A motor reaches from a robot's swinging suspension beam through a window in a fixed steel wall. The gap round it must be closed against floor dust, without hindering the swing.

Datum: the wheel's axle, on the beam's inner face; x backward, y up.

- The wall stands 11.5 mm from the beam. Its window is 118 mm square, corner radius 12, centred on the axle with the floor level.
- The beam's flat face offers x from -68 to 68 and y from -68 to 70.
- Eight screw heads, 13 mm across, lie on a 110 mm circle, the first at 22.5 degrees. They and the 80 mm square motor need free passage.
- A link's round end, 26 mm across, turns at (78, 42).
- The beam swings 2 degrees each way about a pivot at x = -290, and has 0.4 mm of play each way along it, toward the wall and away.

The bay behind the wall has slight over-pressure. 300 a year.

Felt slides on painted steel without grease and gives way as the beam moves. At 13 mm it is pressed by 1.5 mm in the 11.5 mm gap. Felt of 12 mm would be too thin: the beam's play opens the gap to 11.9 mm and would leave 0.1 mm, less than felt varies in thickness or loses by wear. The felt may nowhere be under 12.5 mm, which keeps at least 0.6 mm pressed. It is glued to the beam and laser cut, since narrow webs this thick would shift under a steel-rule die.

The outline fills the beam's face, 136 x 138 mm. The opening is 117 mm square, which clears the nearest screw heads by about 1 mm and leaves webs of 9.5 mm at the sides and below.

A 29 mm notch clears the link's end. The opening's corners have a 36 mm radius, which keeps 8.3 mm of felt beside that notch; with the window's own 12 mm it would be 5.

The weak spot is the end of the swing: the beam's rear part moves about 12 mm there, so a gap of up to 3 mm opens along the window's edge. The bay's over-pressure has to cover that moment.

The model, in FreeCAD:

```python
"""Wiper ring. X runs backward from the wheel's axle and Y up from the ground, with the axle at y = 100; Z runs through the felt, and either face may be glued."""

import FreeCAD as App
import Part
from FreeCAD import Vector

WHEEL_D = 200
AXLE_Z = WHEEL_D / 2
LINK_FOOT = (78, 142)
LINK_W = 26
MOTOR_WINDOW = 118
WIPER_T = 13  # unpressed, and nowhere under 12.5
ROCKER_HEAD = (136, 32, 170)


def rounded_rectangle(width, height, radius, centre):
    """A face in XY with rounded corners."""
    x, y = centre
    dx, dy = width / 2 - radius, height / 2 - radius
    corners = [(x + dx, y + dy), (x - dx, y + dy), (x - dx, y - dy), (x + dx, y - dy)]
    arcs = [
        Part.makeCircle(radius, Vector(cx, cy, 0), Vector(0, 0, 1), 90 * i, 90 * (i + 1))
        for i, (cx, cy) in enumerate(corners)
    ]
    edges = []
    for i, arc in enumerate(arcs):
        following = arcs[(i + 1) % 4]
        edges += [arc, Part.makeLine(arc.Vertexes[-1].Point, following.Vertexes[0].Point)]
    return Part.Face(Part.Wire(edges))


def holes(sketch, places, d):
    """Round holes in the sketch at hand."""
    for x, y in places:
        circle = Part.makeCircle(d / 2, Vector(x, y, 0))
        sketch = sketch.cut(Part.Face(Part.Wire([circle])))
    return sketch


def make_wiper_ring():
    width, low, high = ROCKER_HEAD
    # felt, glued on the beam's flat face; it slides on the fixed wall, one and a half millimetres pressed, and shuts the motor's window off from floor dust
    sketch = rounded_rectangle(width, high - low, 15, (0, (low + high) / 2))
    sketch = sketch.cut(rounded_rectangle(MOTOR_WINDOW - 1, MOTOR_WINDOW - 1, 36, (0, AXLE_Z)))
    sketch = holes(sketch, [LINK_FOOT], LINK_W + 3)
    return sketch.Faces[0].extrude(Vector(0, 0, WIPER_T))


result = make_wiper_ring()
Part.show(result)
```
